A 1.2 kg safety scanner hangs inside a corner of the robot's deck, its head looking out through the floor. Your part holds it to the deck's side wall.

Measure from the scanner's vertical axis, which is 58 mm from the wall's inner face. The scanner's body is 102 mm square. Its front face, square to the wall, has two M5 threads 60 mm apart, 30 mm either side of the axis and 50 mm above the deck floor. The wall, 2 mm steel, has two Ø3.4 holes 44 mm ahead of the axis, 17 and 77 mm above the floor. Screws enter there from outside.

Ahead of the scanner's face there is 5 mm of room, or 8 mm at the M5 screws. Two per robot, 200 a year.

The two faces to be joined stand at right angles, so the part is one angle of 3 mm S235, laser-cut and bent once.

The short leg lies on the wall, in the 7 mm gap beside the scanner's body. No nut or spanner gets in there, so its two holes are tapped M3. Their edges lie only 2.5 mm from the start of the bend, which would pull them out of round, so they are drilled and tapped after bending. The 3 mm sheet gives six turns of thread, and a 5 mm screw through the 2 mm wall ends flush.

The long leg runs 100 mm across the scanner's front and has two Ø5.5 clearance holes. With a low button head it stands out 5.8 mm, inside the 8 mm allowed.

The angle is 80 mm tall, which leaves 10 mm beyond each wall screw. The scanner's weight, 12 N, hangs 58 mm from the wall and 44 mm behind those screws. It pulls the upper one with about 12 N and loads each of them across with about 11 N, which is little for an M3.

The model, in build123d:

```python
"""Scanner bracket. The origin lies on the scanner's axis at ground level, 327 below the top of the deck floor; x points ahead, z up, and the wall is on the -y side."""

from typing import NamedTuple
from build123d import *

LEAD_IN = 0.5  # chamfer on seats, spigots and bores
PITCH = {2: 0.4, 2.5: 0.45, 3: 0.5, 4: 0.7, 5: 0.8, 6: 1, 8: 1.25}
CLEAR = {2: 2.4, 2.5: 2.9, 3: 3.4, 4: 4.5, 5: 5.5, 6: 6.6, 8: 9}
SHEET, DECK_HALF = 2, 275
DECK_LOW = 325
DECK_FLOOR = DECK_LOW + SHEET
SCANNER_AT = (305, -215)
SCANNER_BODY = (102, 102, 100)
SCANNER_SCREW_X, SCANNER_SCREW_Z, BRACKET_T = 349, (344, 404), 3
DOWEL_FLOAT = 1  # a dowel that only clocks stands in a slot, with that much room either way toward the dowel or pilot that locates


class Holes(NamedTuple):
    """Like holes. The z axis of each place points out of the mouth. kind: clear, reamed, slot (for a dowel, along x), tapped (through) or blind (tapped)."""

    places: list
    d: float
    depth: float
    kind: str = "clear"
    sink: float = 0
    counterbore: tuple = ()
    nut: float = 0
    fine: float = 0

    @property
    def pitch(self):
        return self.fine or PITCH[self.d]


def frame(origin, z, x):
    return Plane(origin, x_dir=x, z_dir=z).location


def profile(*points, broken=LEAD_IN):
    """Half the section of a round piece, as (radius, z), with its outer edges chamfered."""
    turn = lambda a, b, c: (b[0] - a[0]) * (c[1] - b[1]) - (b[1] - a[1]) * (c[0] - b[0])
    if sum(turn(points[0], a, b) for a, b in zip(points[1:], points[2:])) < 0:
        points = points[::-1]
    outline = []
    for before, corner, after in zip(points[-1:] + points[:-1], points, points[1:] + points[:1]):
        legs = [Vector(before) - Vector(corner), Vector(after) - Vector(corner)]
        square = abs(legs[0].dot(legs[1])) < 1e-6 and turn(before, corner, after) > 0
        if broken and square and corner[0] > 0 and min(leg.length for leg in legs) > 2.2 * broken:
            outline += [tuple(Vector(corner) + leg.normalized() * broken)[:2] for leg in legs]
        else:
            outline.append(corner)
    with BuildSketch(Plane.XZ) as section:
        Polygon(*outline)
    return section.sketch


def folded(plane, t, *points):
    """The section of bent sheet, inner radius t. The points follow one face; the metal lies to their left."""
    line = [Vector(p) for p in points]
    ways = [(b - a).normalized() for a, b in zip(line, line[1:])]
    left = [Vector(-w.Y, w.X) for w in ways]
    other = [p + (a + b) * (t / (1 + a.dot(b))) for p, a, b in zip(line, left[:1] + left, left + left[-1:])]
    with BuildSketch(plane) as section:
        Polygon(*line, *other[::-1])
        for k, (a, b) in enumerate(zip(ways, ways[1:]), 1):
            for point, radius in zip((line[k], other[k]), (2 * t, t) if a.cross(b).Z > 0 else (t, 2 * t)):
                fillet(section.vertices().sort_by_distance(point)[0], radius)
    return section.sketch


def dowel_slot(h):
    with BuildPart() as slot:
        with BuildSketch():
            SlotCenterToCenter(2 * DOWEL_FLOAT, h.d)
        extrude(amount=-h.depth)
    return slot.part.solid()


def drill(*patterns):
    """Cuts these holes into the part that is being built."""
    for h in patterns:
        r = h.d / 2
        mouth = [(h.sink / 2 + 0.3, 0.3), (r, r - h.sink / 2)] if h.sink else [(r, 0)]
        if h.counterbore:
            mouth = [(h.counterbore[0] / 2, 0), (h.counterbore[0] / 2, -h.counterbore[1]), (r, -h.counterbore[1])]
        bottom = [(r, -h.depth), (0, -h.depth)]
        if h.kind == "blind":
            core, drilled = r - h.pitch / 2, h.depth + 2 * h.pitch
            bottom = [(r, -h.depth), (core, -h.depth), (core, -drilled), (0, -drilled - 0.6 * core)]
        cutter = dowel_slot(h) if h.kind == "slot" else Solid.revolve(profile((0, mouth[0][1]), *mouth, *bottom, broken=0).face(), 360, Axis.Z)
        add([place * cutter for place in h.places], mode=Mode.SUBTRACT)


def on_side(side, x, z, half=DECK_HALF):
    """A place on the outside of the deck or lid, with y up."""
    return frame((x, side * half, z), (0, side, 0), (-side, 0, 0))


HALF_TURNS = [Location(), Rot(0, 0, 180)]
SCANNER_SCREWS = [turn * on_side(-1, SCANNER_SCREW_X, z) for turn in HALF_TURNS for z in SCANNER_SCREW_Z]
SCANNER_THREADS = Holes([frame((SCANNER_BODY[0] / 2, y, DECK_FLOOR + 50), (1, 0, 0), (0, 1, 0)) for y in (-30, 30)], 5, 8, "blind")
BRACKET_HOLES = Holes([Pos(0, SHEET) * Pos(SCANNER_AT).inverse() * p for p in SCANNER_SCREWS[:2]], 3, BRACKET_T, "tapped")

wall, front = SHEET - DECK_HALF - SCANNER_AT[1], SCANNER_BODY[0] / 2 + BRACKET_T
with BuildPart() as bracket:
    extrude(folded(Plane.XY.offset(SCANNER_SCREW_Z[0] - 10), BRACKET_T, (SCANNER_SCREW_X - SCANNER_AT[0] - 14, wall), (front, wall), (front, 42)), SCANNER_SCREW_Z[1] - SCANNER_SCREW_Z[0] + 20, dir=(0, 0, 1))
    drill(BRACKET_HOLES, Holes([p * Pos(0, 0, BRACKET_T) for p in SCANNER_THREADS.places], CLEAR[5], BRACKET_T))

result = bracket.part
```
